We need the plate that joins a welding robot's turning column to its fixed pedestal, 300 a year. Datum: the turning axis and the plate's upper face; x points to the rear.

- Above: a Ø156 steel neck with a Ø60 spigot, 3 mm long. Twelve M10 screws on a 96 mm circle come up from below through plate and neck, before the plate goes onto the pedestal.
- Below: the pedestal's flat top, 27 mm under the datum. It has four M10 threads on a 214 mm square, and Ø6 dowels standing 8 mm proud at (−118, 88) and (118, −88).
- On top: a stop post at (−14, −114), held by two M8 screws 33 mm apart across the radius and a central Ø10 dowel. A Ø4 gauge pin stands at (−12, −97).
- Rear edge: an M4 earth screw at y = 60.

Peak loads are 1,500 N m of tilt and 9.2 kN sideways at the post, or about 30 kN in a runaway. Shop floor, dust and spatter.

The twelve screw heads need a place between plate and pedestal. I make the plate 16 mm thick and stand it on four corner pads 11 mm high. With 1.5 mm counterbores, the 10 mm heads have 2.5 mm to spare, and only the pads need facing below.

Tilt puts 1,500/0.214 = 7 kN on each pair of pedestal screws. At the screw circle, 59 mm inboard, that bends the 262 mm wide plate to 7,000×59/(262×16²/6) ≈ 37 MPa, somewhat more at the holes.

The post's threads and dowel seat take the hard knocks, so I choose ductile iron over grey. Sand casting forms pads and outline with 1° of draft; milling then faces, bores and drills from both sides.

The pilot is 60 mm wide and 4 mm deep, so the 3 mm spigot cannot bottom. The pedestal dowel holes are 6.2 mm, to let the plate drop on with the column already bolted to it. The rear edge is milled flat for the earth lug.

CAD program (build123d, mm):

```python
"""Top plate. z = 0 is the floor under the pedestal; the plate's upper face, the brief's datum, is at z = 310."""

import math
from typing import NamedTuple
from build123d import *

SWUNG = 97
DRAFT = 1  # cast faces lean away from the parting
LEAD_IN = 0.5
PITCH = {3: 0.5, 4: 0.7, 5: 0.8, 6: 1, 8: 1.25, 10: 1.5, 12: 1.75, 16: 1.5, 25: 1.5, 32: 1.5, 40: 1.5}
CLEAR = {3: 3.4, 4: 4.5, 5: 5.5, 6: 6.6, 8: 9, 10: 11, 12: 13.5, 16: 18}
ZERO_GAUGE = 4  # each axis is zeroed with a pin or flat key of this size, laid across the joint


class Holes(NamedTuple):
    """Like holes in a face. kind: clear, ream, tap or tap through; sink: a counterbore's diameter and depth."""
    face: Plane
    spots: list
    d: float
    depth: float
    kind: str = "clear"
    sink: tuple = (0, 0)

    def seats(self, frame=Location(), lift=0):
        return [frame * self.face.location * Pos(x, y, lift - self.sink[1]) for x, y in self.spots]

    def cutters(self):
        steps = [self.sink] * bool(self.sink[0]) + [(self.d, self.depth)]
        if self.kind == "tap":
            steps.append((self.d - PITCH[self.d], self.depth + 2 * PITCH[self.d]))
        tool = Bore(Plane.XY, steps, 0).cutters()[0]
        return [self.face.location * Pos(x, y) * tool for x, y in self.spots]


class Bore(NamedTuple):
    """A stepped bore in a face: (diameter, depth) of each step, each with a lead-in."""
    face: Plane
    steps: list
    lead: float = LEAD_IN

    def cutters(self):
        points, top = [(0, 0)], 0
        for d, depth in self.steps:
            points += [(d / 2 + self.lead, -top)] * bool(self.lead) + [(d / 2, -top - self.lead), (d / 2, -depth)]
            top = depth
        return [self.face.location * revolved(*points, (0, -top))]


def top(z, x=0, y=0):
    return Plane((x, y, z), (1, 0, 0), (0, 0, 1))


def under(z, x=0, y=0):
    return Plane((x, y, z), (1, 0, 0), (0, 0, -1))


def rear(x, y=0, z=0):
    return Plane((x, y, z), (0, 1, 0), (1, 0, 0))


def polar(r, angle):
    return r * math.cos(math.radians(angle)), r * math.sin(math.radians(angle))


def ring(circle, count, start=0):
    return [polar(circle / 2, start + 360 * k / count) for k in range(count)]


def grid(width, height):
    return [(sx * width / 2, sy * height / 2) for sx, sy in ((1, 1), (-1, 1), (-1, -1), (1, -1))]


def pair(apart):
    return [(-apart / 2, 0), (apart / 2, 0)]


CENTRE = [(0, 0)]


def outline(*corners):
    """A face through corners (x, y) or (x, y, radius)."""
    points, bends = [Vector(*c[:2]) for c in corners], []
    for k, p in enumerate(points):
        a, b = (points[k - 1] - p).normalized(), (points[(k + 1) % len(points)] - p).normalized()
        r, half = sum(corners[k][2:]), math.radians(a.get_angle(b)) / 2
        bends.append((p + a * (r / math.tan(half)), p + (a + b).normalized() * (r / math.sin(half) - r), p + b * (r / math.tan(half))) if r else (p,))
    edges = []
    for bend, following in zip(bends, bends[1:] + bends[:1]):
        if len(bend) > 1:
            edges.append(Edge.make_three_point_arc(*bend))
        if (following[0] - bend[-1]).length > 1e-6:
            edges.append(Edge.make_line(bend[-1], following[0]))
    face = Face(Wire(edges))
    return face if face.normal_at().Z > 0 else outline(*corners[::-1])


def revolved(*corners):
    return Solid.revolve(Plane.XZ * outline(*corners), 360, Axis.Z)


def prism(plane, face, length):
    return Solid.extrude(plane * face, plane.z_dir * length)


def oblong(width, height, radius=0, x=0, y=0):
    return outline(*[(x + u, y + v, radius) for u, v in grid(width, height)])


def drafted(plane, face, ahead, behind=0, edge=0, angle=DRAFT):
    """A face drawn out both ways from a parting plane, with draft and rounded end edges."""
    halves = []
    for length in (ahead, behind)[:1 + bool(behind)]:
        half = Solid.extrude_taper(face, (0, 0, length + 1), angle).split(Plane.XY.offset(length), Keep.BOTTOM)
        halves.append(half.fillet(edge, half.faces().sort_by(Axis.Z)[-1].edges()) if edge else half)
    return plane.location * (halves[0].fuse(halves[1].mirror(Plane.XY)) if behind else halves[0])


def machine(*features):
    """Cuts bores and holes into the part being built."""
    for feature in features:
        add(feature.cutters(), mode=Mode.SUBTRACT)


def cut(*solids):
    add(list(solids), mode=Mode.SUBTRACT)


class Servo(NamedTuple):
    frame: float
    body: float
    length: float
    flange: float
    pilot: tuple
    circle: float
    screw: int
    screws: int
    shaft: tuple
    rotor_d: float
    cap_d: float

    def spots(self):
        return ring(self.circle, self.screws, 45)

    def holes(self):
        return Holes(Plane((0, 0, -self.flange), (0, 1, 0), (0, 0, -1)), self.spots(), CLEAR[self.screw], self.flange)


MAIN_SERVO = Servo(130, 112, 142, 12, (110, 4), 145, 8, 4, (22, 50), 66, 78)


class Cycloid(NamedTuple):
    flange_d: float
    pilot_d: float
    carrier_d: float
    length: float
    flange: tuple
    case_screws: tuple  # circle, count, thread
    carrier_screws: tuple
    motor_face: float
    servo: Servo
    draw_length: float

    def case_spots(self):
        circle, count, _ = self.case_screws
        return ring(circle, count, 180 / count)

    def case_holes(self):
        return Holes(under(self.flange[0]), self.case_spots(), CLEAR[self.case_screws[2]], self.flange[1] - self.flange[0])

    def carrier_taps(self):
        circle, count, m = self.carrier_screws
        return Holes(under(0), ring(circle, count), m, 2 * m + 2, "tap")

    def carrier_holes(self, face, depth, sink=(0, 0)):
        circle, count, m = self.carrier_screws
        return Holes(face, ring(circle, count), CLEAR[m], depth, sink=sink)

    def housing(self, place, sunk):
        """What the link that holds case and motor needs: reducer bore, its threads, motor pilot, its threads."""
        mouth, m, room = self.flange[1] - sunk, self.case_screws[2], self.motor_face - SEAL_WEB
        steps = [(self.flange_d + 1, sunk)] * bool(sunk) + [(self.pilot_d, room - mouth), (SEAL[1], room + SEAL[2] - mouth), (SEAL[0] + 3, self.motor_face - mouth)]
        motor = Plane(place * top(self.motor_face).location)
        return (Bore(Plane(place * under(mouth).location), steps), Holes(Plane(place * under(self.flange[1]).location), self.case_spots(), m, 15, "tap"),
                Bore(motor, [(self.servo.pilot[0], self.servo.pilot[1] + 0.5)]), Holes(motor, self.servo.spots(), self.servo.screw, 12, "tap"))

    def motor(self):
        return Plane((0, 0, self.motor_face), (-1, 0, 0), (0, 0, -1)).location

    def o_ring_bore(self):
        return self.pilot_d - 1.5 * O_RING_CORD

    def draw_seat(self):
        return self.servo.shaft[1] + self.draw_length - 12


SWING_RV = Cycloid(159, 132, 114, 65, (26, 48), (145, 16, 6), (96, 12, 10), 108, MAIN_SERVO, 50)
SEAL = (35, 52, 7)
SEAL_WEB = 18
O_RING_CORD = 2
TOP = 262
TOP_R = 22
PEDESTAL_H = 283
PLATE_TOP = 310
SLOT = (156, 11)
TOP_BOLTS = 214
PEDESTAL_DOWELS = Holes(top(PEDESTAL_H), [(-118, 88), (118, -88)], 6, 8, "ream")
PLATE_UNDER = PEDESTAL_H + SLOT[1]
NECK_PILOT = 60
PLATE_HOLES = Holes(top(PLATE_TOP), grid(TOP_BOLTS, TOP_BOLTS), CLEAR[10], PLATE_TOP - PEDESTAL_H, sink=(22, 1.5))
PLATE_PILOT = Bore(top(PLATE_TOP), [(NECK_PILOT, 4)])
PLATE_BACK = rear(TOP / 2 - 2, 0, PLATE_TOP - 8)
PLATE_EARTH_TAP = Holes(PLATE_BACK, [(60, 0)], 4, 8, "tap")
PLATE_CARRIER_HOLES = SWING_RV.carrier_holes(under(PLATE_UNDER), PLATE_TOP - PLATE_UNDER, (18, 1.5))
PLATE_DOWELS = Holes(under(PEDESTAL_H), [(x, -y) for x, y in PEDESTAL_DOWELS.spots], 6.2, 10, "ream")
POST_FOOT = (50, 25, 13)
POST_OUT = 115
POST_AT = top(PLATE_TOP, *polar(POST_OUT, -SWUNG)).rotated((0, 0, -SWUNG - 90))  # y points away from the axis
POST_HOLES = Holes(top(POST_FOOT[2]), pair(33), CLEAR[8], POST_FOOT[2], sink=(14, 8))
POST_TAPS = Holes(POST_AT, POST_HOLES.spots, 8, PLATE_TOP - PLATE_UNDER, "tap through")
SHEAR_PIN = (10, 20)
POST_PIN_HOLE, PLATE_PIN_HOLE = [Holes(face, CENTRE, SHEAR_PIN[0], SHEAR_PIN[1] / 2 + spare, "ream") for face, spare in ((under(0), 0.5), (POST_AT, 0))]
POINTER = (28, 70, 12)
POINTER_X = 88
PLATE_ZERO_HOLE = Holes(top(PLATE_TOP), [polar(POINTER_X + POINTER[2] - ZERO_GAUGE / 2, -SWUNG)], ZERO_GAUGE, 10, "ream")  # at zero the pin stands in the groove of a pointer on the turning column


def top_plate_body(stock=0):
    pad = (TOP - SLOT[0]) / 2
    with BuildPart() as plate:
        add(drafted(top(PLATE_UNDER), oblong(TOP, TOP, TOP_R), PLATE_TOP - PLATE_UNDER))
        corner = outline((TOP / 2, TOP / 2, TOP_R), (TOP / 2 - pad, TOP / 2), (TOP / 2 - pad, TOP / 2 - pad, 12), (TOP / 2, TOP / 2 - pad))
        with PolarLocations(0, 4):
            add(drafted(under(PLATE_UNDER), corner, SLOT[1] + stock))
    return plate.part


with BuildPart() as plate:
    add(top_plate_body())
    cut(prism(PLATE_BACK, oblong(2 * TOP, 20), 3))
    machine(PLATE_HOLES, PLATE_PILOT, PLATE_CARRIER_HOLES, PLATE_DOWELS, POST_TAPS, PLATE_PIN_HOLE, PLATE_ZERO_HOLE, PLATE_EARTH_TAP)

result = plate.part
```
